This decorative plate fills a recess in the front body shell of a small toy robot, and children will pick at its edge with their fingernails. The recess is 33 mm wide and 14 mm high, with its floor 1.1 mm below a rounded chest that stands 11.3 mm in front of the shell's parting plane at the middle and falls to about 5 mm at the sides, where the recess ends on a ledge that faces forward. A bead 0.3 mm high borders the recess along its top and most of its bottom, but not at the two sides or along the middle 9 mm of the bottom. Along those 9 mm the chest ends about 0.1 mm below the recess, and the belly beneath it lies 0.3 to 0.5 mm further back. Measured from the shoulder line and the centre line, the shell has two 1.4 mm holes at 5.5 mm to each side and 4 mm down, running straight back to flat pads 8 mm in front of the parting plane; 100,000 are needed a year, for indoor play.

The recess floor backs the plate against a push, so the task is to leave no edge to lift. The plate is moulded in black ABS, 1 mm thick, and follows the chest 0.1 mm below its surface. That is 0.4 mm below the bead, and it keeps the edge out of reach at the sides too, where there is no bead: a face 0.1 mm above the chest would stand proud there, and a nail could catch it. At the middle of the bottom, which has no bead either, a low face is not enough: a lip of chest 0.1 mm wide is too thin to cast soundly in zinc, and without it the edge would still stand 0.2 mm or more in front of the belly. So the plate's lower edge is drawn 0.8 mm higher than the recess above would allow, and the shell's designer is asked to move the lower edge of the recess, with the corner at each end of it, up by the same 0.8 mm. That leaves about 0.9 mm of chest to cover the plate's edge. Until the shell has this change, the gap there is 0.8 mm wider and a nail can get into it. The plate's edges lean toward a point 15 mm behind the parting plane, save at the sides, where they end flat on the ledge, 5.2 mm in front of that plane. That keeps them nearly square to the curved chest, so the gap looks even, and it also lets the plate leave its mould.

Two 1.2 mm pegs stand straight back through the holes. They are moulded about 1.7 mm longer than the holes, then heat-staked on the pads to heads 2.2 mm across and 0.5 mm high. Staking needs no screw in the face, and a head wider than its hole cannot be picked out as a press fit can. A round boss, 6.4 mm across, rises about 1.1 mm from the middle.

CAD program (build123d, mm):

```python
"""Chest panel."""

import math
from functools import cache
from build123d import *

DRAFT = 1.5
FAR = 30  # past the outside of the chest
PEG_D = 1.2
PEG_HEAD = 2.2
PEG_HEAD_H = 0.5
CHEST = ((-12.3, 12.4, 7.8, 0.9), (-10.2, 14.5, 9.3, 0.9), (-6.4, 16.6, 10.8, 0.9), (-2.5, 17.1, 11.3, 0.9), (1, 16.8, 11.1, 0.9), (3.6, 16, 10.3, 0.9), (5.7, 14.6, 9.1, 0.9), (7.3, 12.5, 7.8, 0.8), (8.2, 10, 6.7, 0.6), (8.6, 7, 5.5, 0.4))
PANEL = ((0, 4.4), (6.3, 4.4, 0.5), (7.8, 6.2, 1.5), (11.6, 6.6, 5), (15.2, 3.4, 6), (16.5, -1.5, 10), (16.3, -4.9, 1), (13.4, -5.6, 4), (10.1, -4.5, 0.6), (4.8, -6.6, 0.5), (0, -6.6))  # its lower edge leaves room for a lip of chest that can be cast, once the recess is moved up to match
PANEL_FACE, PANEL_BACK, PANEL_EDGE_Z = -0.1, -1.1, 5.2  # the face lies below the chest, so that no nail catches its edge
PANEL_FOCUS = -15  # its edges lean toward this point
PANEL_BOSS_Y, PANEL_BOSS = -1, ((3.3, 10.4), (3.2, 11.6), (2.9, 11.9), (2.5, 11.9), (2.2, 11.5), (1.9, 11.5), (1.6, 11.9), (0.9, 12.2), (0, 12.3), (0, 10.4))  # its foot is sunk in the plate all round
PANEL_PEGS = ((5.5, -4, 8), (-5.5, -4, 8))


def tan(degrees):
    return math.tan(math.radians(degrees))


def flipped(points):
    return tuple((-p[0], *p[1:]) for p in points)


def whole(half):
    """A symmetric outline from its right half."""
    return [p for p in (*half, *flipped([p for p in half[::-1] if p[0]])) if p[0] or len(p) > 2 or p[1] not in (half[1][1], half[-2][1])]


def outline(points, grow=0.0):
    """A face through points (x, y) or (x, y, corner radius), grown all round."""
    corners = [Vector(p[:2]) for p in points]
    runs = list(zip(corners[-1:] + corners, corners, corners[1:] + corners[:1]))
    sense = math.copysign(1, sum(a.cross(b).Z for a, b, _ in runs))
    moved, radii = [], []
    for (a, b, c), p in zip(runs, points):
        n, m = (way.normalized().rotate(Axis.Z, -90 * sense) for way in (b - a, c - b))
        moved.append(b + (n + m) * (grow / (1 + n.dot(m))))
        radii.append(p[2] + grow * math.copysign(1, n.cross(m).Z * sense) if len(p) > 2 else 0)
    face = Face(Wire.make_polygon(moved if sense > 0 else moved[::-1]))
    for corner, radius in zip(moved, radii):
        if radius > 0.05:
            face = face.fillet_2d(radius, [face.vertices().sort_by_distance(corner)[0]])
    return face


def turned(profile, at=Plane.XY):
    """A round solid about the z of a plane, from its profile (radius, height)."""
    ends = [(0, p[1]) for p in (profile[-1], profile[0]) if p[0]]
    return at.location * Solid.revolve(Face(Wire.make_polygon([(r, 0, h) for r, h in (*profile, *ends)])), 360, Axis.Z)


@cache
def blob(rows, grow=0.0, depth=1.0, square=False):
    """Half of a rounded body, lofted through rows (y, x0, x1, height, fullness), or (y, half width, height, fullness).

    Fullness 0 is nearly an ellipse, 1 a rounded box, with tighter corners if square. grow moves the surface out; all of it leaves the parting with draft.
    """
    rows = [(r[0], *((-r[1], r[1]) if len(r) == 4 else r[1:3]), r[-2] * depth, r[-1]) for r in rows]
    middle, half = (rows[0][0] + rows[-1][0]) / 2, (rows[-1][0] - rows[0][0]) / 2
    sections = []
    for k, row in enumerate(rows):
        before, after, full = rows[max(k - 1, 0)], rows[min(k + 1, len(rows) - 1)], row[4]
        along = (row[0] - middle) / half
        slopes = [(after[i] - before[i]) / (after[0] - before[0]) for i in (1, 2, 3)]
        x0, x1, high = (v + grow * (way * math.hypot(1, s) + s * along) for v, s, way in zip(row[1:4], slopes, (-1, 1, 1)))
        rise, inset = high * (0.8 + full * 4 / 15), (x1 - x0) * 0.3 * (1 - full)
        crown, lean = (8 * high - rise) / 7 if square else 1.6 * high - rise / 2, tan(DRAFT)
        side = [(0, 0), (lean * rise, rise), *[(lean * crown + inset, crown)] * (1 + square)]
        poles = [(x0 + x, z) for x, z in side] + [(x1 - x, z) for x, z in side[::-1]]
        points = [Vector(x, row[0] + along * (grow - lean * z), z) for x, z in poles]
        sections.append(Wire([Edge.make_bezier(*points), Edge.make_line(points[-1], points[0])]))
    return Solid.make_loft(sections)


def pegs(places, top, staked):
    """Pegs from inside a plate down through their pads: staked to a head, or as moulded with the same volume."""
    r, head = PEG_D / 2, PEG_HEAD / 2
    end = ((r, 0), (head, 0), (head, -PEG_HEAD_H)) if staked else ((r, -PEG_HEAD_H * (head / r) ** 2),)
    return [s for x, y, z in places for s in (top & Pos(x, y, z) * turned(((r, FAR), *end))).solids()]


def panel_cone(grow=0.0):
    """The chest panel's outline, along rays from a point behind the chest: its edges stand nearly square to the surface."""
    points = whole(PANEL)
    heights = [max([PANEL_EDGE_Z, *(hit.Z for hit, _ in blob(CHEST).find_intersection_points(Axis((*p[:2], FAR), (0, 0, -1))))]) for p in points]
    section = lambda z: Pos(Z=z) * outline([tuple(v * (z - PANEL_FOCUS) / (h - PANEL_FOCUS) for v in p) for p, h in zip(points, heights)], grow)
    return Solid.make_loft([section(z).outer_wire() for z in (PANEL_EDGE_Z, FAR / 2)], ruled=True)


staked = True

with BuildPart() as panel:
    add(blob(CHEST, PANEL_FACE) & panel_cone())
    add(blob(CHEST, PANEL_BACK), mode=Mode.SUBTRACT)
    add(Pos(0, PANEL_BOSS_Y) * turned(PANEL_BOSS))
    add(pegs(PANEL_PEGS, blob(CHEST, PANEL_BACK / 2), staked))

result = panel.part
```
